- First driven wheel of a small locking drive, which must also slip at 0.18 Nm to spare the gears when the drive hits its stop.
- Datum: the upper face of the clutch hub's flange, on which the wheel rests.
- Hub: bronze, 6 mm diameter, flange 14 mm. It swells slightly when pressed onto its shaft; the wheel must still turn on it.
- Disc spring: 12.5 mm diameter, 0.7 mm high as set. It presses the wheel on the flange. The 8 mm nut above it starts at 2.2 mm height.
- Driving pinion: 13 teeth, module 0.4, 20°, profile shift +0.3; axis 13.4 mm away; teeth from -0.5 to 3 mm height; up to 6,000 rpm.
- Reduction: 54 to 13.
- A 3.6 mm shaft passes 13.2 mm from the wheel's axis.
- Packed in grease, closed housing; 400 a year.

The wheel is both a gear and the friction disc of a slip clutch. It is turned and hobbed from 42CrMo4 steel, which runs against the bronze flange.

It has 54 teeth of module 0.4. Their profile shift of -0.3 balances the pinion's +0.3 and keeps the centres at 13.4 mm. The tip diameter is 22.16 mm, which clears the neighbouring shaft by 13.2 - 11.08 - 1.8 = 0.3 mm.

The teeth are 2.4 mm wide. At the slip torque they carry 0.18 / 0.0108 = 17 N.

Spring and wheel have only 2.2 mm between flange and nut. The middle is therefore recessed 0.9 mm, to a web of 1.5 mm, and the spring's 0.7 mm fills the rest. The recess is 14 mm across, so the 12.5 mm spring lies in it freely, and the 8 mm nut can dip into it.

The bore is 6.03 mm. Its 0.03 mm of play leaves room for the hub to swell, so that the spring alone sets the slip torque.

CAD program (build123d, mm):

```python
"""Clutch wheel."""

from math import acos, cos, degrees, pi, radians, sin, tan
from build123d import *

DOWN = (Align.CENTER, Align.CENTER, Align.MAX)


def polar(radius, angle, centre=(0, 0)):
    return centre[0] + radius * cos(radians(angle)), centre[1] + radius * sin(radians(angle))


MODULE, SHIFT, BACKLASH = 0.4, 0.3, 0.04
WHEEL_TEETH = 54
WHEEL_T = 2.4
CLUTCH_D = 6
CLUTCH_FLANGE_D = 14
CLUTCH_WEB = 1.5
CLUTCH_BORE = CLUTCH_D + 0.03  # the wheel stays free when the press seat swells its hub


def prism(outline, z0, z1, mode=Mode.ADD):
    extrude(Pos(0, 0, z0) * outline, z1 - z0, dir=(0, 0, 1), mode=mode)


def drilled(places, diameter, depth):
    with Locations(*places):
        Cylinder(diameter / 2, depth, align=DOWN, mode=Mode.SUBTRACT)


def tip_radius(teeth, shift):
    return MODULE * (teeth / 2 + 1 + shift)


def toothing(teeth, shift):
    """Involute teeth of 20 degrees, the first one on +x."""
    pressure, tip = radians(20), tip_radius(teeth, shift)
    base, root = MODULE * teeth / 2 * cos(pressure), tip - 2.25 * MODULE
    half = (pi / 2 + 2 * shift * tan(pressure) - BACKLASH / MODULE) / teeth + tan(pressure) - pressure

    def flank(tooth, side):
        rolls = [(r, acos(min(1, base / r))) for r in (root, (root + tip) / 2, tip)]
        return [polar(r, 360 * tooth / teeth + side * degrees(half - tan(roll) + roll)) for r, roll in rolls]

    with BuildSketch() as gear:
        with BuildLine():
            for tooth in range(teeth):
                rise, fall = flank(tooth, -1), flank(tooth, 1)
                add([Edge.make_three_point_arc(*rise), Edge.make_line(rise[2], fall[2]),
                     Edge.make_three_point_arc(*fall), Edge.make_line(fall[0], flank(tooth + 1, -1)[0])])
        make_face()
    return gear.sketch


def gear(teeth, shift, width, bore):
    with BuildPart() as wheel:
        prism(toothing(teeth, shift), 0, width)
        Hole(bore / 2)
    return wheel.part


with BuildPart() as wheel:
    add(gear(WHEEL_TEETH, -SHIFT, WHEEL_T, CLUTCH_BORE))
    drilled([Pos(0, 0, WHEEL_T)], CLUTCH_FLANGE_D, WHEEL_T - CLUTCH_WEB)

result = wheel.part
```
